We need a lining for the saddle by which a wearer's stump lifts a prosthetic forearm. The saddle is a hard arc over the stump, 34.6 mm in radius about an axis level with the elbow. It spans 60° to each side of the top and runs from 62 to 95 mm ahead of the elbow.

Under the stump lies a cradle that is already lined; its lowest point is 28.6 mm below the saddle's axis. The thinnest stump is 190 mm round. A strap pulls saddle and cradle together, and they must grip that stump before anything else touches. From the place given here the strap can draw the saddle 2 mm further down, until its shell meets the cradle's end wall.

In use the stump pushes up with 28 N, for minutes at a time, against bare or sleeved skin that sweats. Quantity: 40 a year.

Saddle and cradle lining stand 34.6 + 28.6 = 63.2 mm apart, and the thinnest stump is 190/π = 60.5 mm across. A 3 mm lining closes the gap to 60.2 mm, so the strap finds the stump first. That sets the thickness. The 0.3 mm to spare is no more than the sheet's own tolerance, but the saddle's 2 mm of travel makes up for thin foam, and for its give.

Soft closed-cell EVA foam is cut flat from 3 mm sheet and glued in. A soft open-cell foam would soak up sweat, and go nearly flat under the load. It is a plain rectangle, 33 mm along the arm, that bends to the saddle's radius without a seam. It covers the saddle's whole length, since length and width set the pressure: 28 N over 33 × 54 mm of projected area is 16 kPa. Round the arc it stops 2° short of each end of the saddle, about 1 mm, which leaves some tolerance for gluing.

The part in build123d (millimetres):

```python
"""Cover pad. About the saddle's axis, with x from the elbow. It is drawn under the axis, and turned half round x to lie in the saddle."""

import math
from bisect import bisect
from build123d import *

PAD_T = 3
CRADLE_X, CRADLE_R = 62, 34.6  # where saddle and cradle begin, and the radius of both
SADDLE_END = 95
SADDLE_ARC = 120
COVER_PAD = [(0, CRADLE_X), (SADDLE_ARC / 2 - 2, CRADLE_X)]


def between(rows, x):
    """The row at x, on curves that pass through the given rows and never overshoot them."""
    rates = [[(v - u) / (b[0] - a[0]) for u, v in zip(a, b)] for a, b in zip(rows, rows[1:])]
    slopes = [rates[0], *([2 * p * q / (p + q) if p * q > 0 else 0 for p, q in zip(a, b)] for a, b in zip(rates, rates[1:])), rates[-1]]
    k = min(max(bisect([r[0] for r in rows], x) - 1, 0), len(rows) - 2)
    h = rows[k + 1][0] - rows[k][0]
    t = (x - rows[k][0]) / h
    return [(1 + 2 * t) * (1 - t) ** 2 * a + t * (1 - t) ** 2 * h * p + t * t * (3 - 2 * t) * b + t * t * (t - 1) * h * q for a, b, p, q in zip(rows[k], rows[k + 1], slopes[k], slopes[k + 1])]


def steps(start, end, count):
    return [start + (end - start) * k / count for k in range(count + 1)]


def round_the_arm(x, angle, radius, centre):
    """A point at an angle from the bottom of a shell, toward +y."""
    return Vector(x, radius * math.sin(math.radians(angle)), centre - radius * math.cos(math.radians(angle)))


def curved_sheet(edge, end, radius, centre, thickness=PAD_T):
    """A sheet that lies round the limb, from its shaped edge to a straight end."""
    hoops = [[round_the_arm(x, a, r, centre) for x, r in ((start, radius), (end, radius), (end, radius - thickness), (start, radius - thickness))]
             for a in steps(-edge[-1][0], edge[-1][0], 48) for start in [between(edge, abs(a))[1]]]
    return Solid.make_loft([Wire.make_polygon(hoop) for hoop in hoops])


BASE_PAD_R = CRADLE_R - 0.02

with BuildPart() as foam:
    add(curved_sheet(COVER_PAD, SADDLE_END, BASE_PAD_R, 0))

result = foam.part
```
